- This part closes the electronics bay of a small quadcopter and is the seat for its battery.
- 500 a year, for outdoor use; no carbon-fibre sheet can be had.
- Positions are from the centre of the rotor pattern, x forward, y left.
- It rests on four 4 mm standoffs at (21.6, ±8.1) and (-27.8, ±5.8) mm, each with an M2 thread in its end.
- The battery weighs 80 g and is held by a strap up to 16 mm wide, passed under the plate. Design load: 14 N at mid-span.
- Electronics and strap lie close beneath: sag 1 mm at most.
- A camera hood's roof starts at x = 24.7, at this part's level. The hood's tail, between the front standoffs, stands 0.1 mm proud of them and must be pressed down.
- Propellers of 63.5 mm turn about (±35, ±44.2); stay 3 mm clear of them in plan.

Sag sets the thickness. The standoffs are 49.4 mm apart lengthwise, and two strap slots leave about 12.8 mm of the plate's width at mid-span. In 1.6 mm FR4, a stock sheet, 14 N at the middle bends the plate about 0.4 mm at 32 MPa. A 1 mm sheet would sag about 1.5 mm, over the limit.

A flat plate needs only drilling and routing. The slots are 2.8 mm wide and 18.8 mm long with round ends, which leaves a 16 mm straight run for the strap. About 2.5 mm of material stays outside each.

The corners are rounded about the standoff centres at radii of 2.8 and 2.9 mm, so each 2.2 mm screw hole keeps about 1.7 mm to the edge. The front corners pass the propellers by 3.9 mm. The front edge stops at x = 24.5, 0.2 mm behind the hood's roof, and still presses on its tail. Two small slanted openings lie behind the slots.

The part in build123d (millimetres):

```python
"""Top plate."""

from build123d import *

M2_CLEAR = 2.2
REAR_X, REAR_Y = -27.8, 5.8
FRONT_X, FRONT_Y = 21.6, 8.1
TOP_T = 1.6
TOP_NOSE = 24.5
TOP_OUTLINE = [(-29.4, 0, 2.3), (-31.2, 8.1, 2.8), (-15.1, 10.5, 2.3), (-12.4, 8.9, 2.3), (15.8, 9.8, 8), (TOP_NOSE, 11.6, 2.9), (TOP_NOSE, 0, 0)]
STRAP_SLOT, STRAP_SLOT_W = [(-8.4, 5), (7.6, 5.6)], 2.8  # centres of its ends; for a 10 to 16 mm battery strap
TOP_VEE, TOP_VEE_R = [(-22.7, 1.6), (-20.6, 1.6), (-16.3, 5)], 0.7
SIDES = (1, -1)
STANDOFFS = [(x, b * y) for x, y in ((FRONT_X, FRONT_Y), (REAR_X, REAR_Y)) for b in SIDES]


def symmetric_outline(half):
    """A face from its left half, which starts and ends on the centre line, with its corners rounded."""
    corners = half + [(x, -y, r) for x, y, r in reversed(half) if y]
    with BuildSketch() as outline:
        Polygon(*[(x, y) for x, y, _ in reversed(corners)], align=None)
        for x, y, radius in corners:
            if radius:
                fillet(outline.vertices().sort_by_distance((x, y))[0], radius)
    return outline.sketch


def vee_openings(centres, radius):
    """A pair of slanted three-cornered openings, one on each side of the centre line."""
    with BuildSketch() as pair:
        Polygon(*centres, align=None)
        offset(amount=radius)
        mirror(about=Plane.XZ)
    return pair.sketch


outline, openings = symmetric_outline(TOP_OUTLINE), vee_openings(TOP_VEE, TOP_VEE_R)
rear, front = map(Vector, STRAP_SLOT)
with BuildPart() as plate:
    extrude(outline, amount=TOP_T, dir=(0, 0, 1))
    with BuildSketch():
        SlotCenterPoint((rear + front) / 2, front, STRAP_SLOT_W)
        mirror(about=Plane.XZ)
        add(openings)
    extrude(amount=TOP_T, mode=Mode.SUBTRACT)
    with Locations(*STANDOFFS):
        Hole(M2_CLEAR / 2)

result = plate.part
```
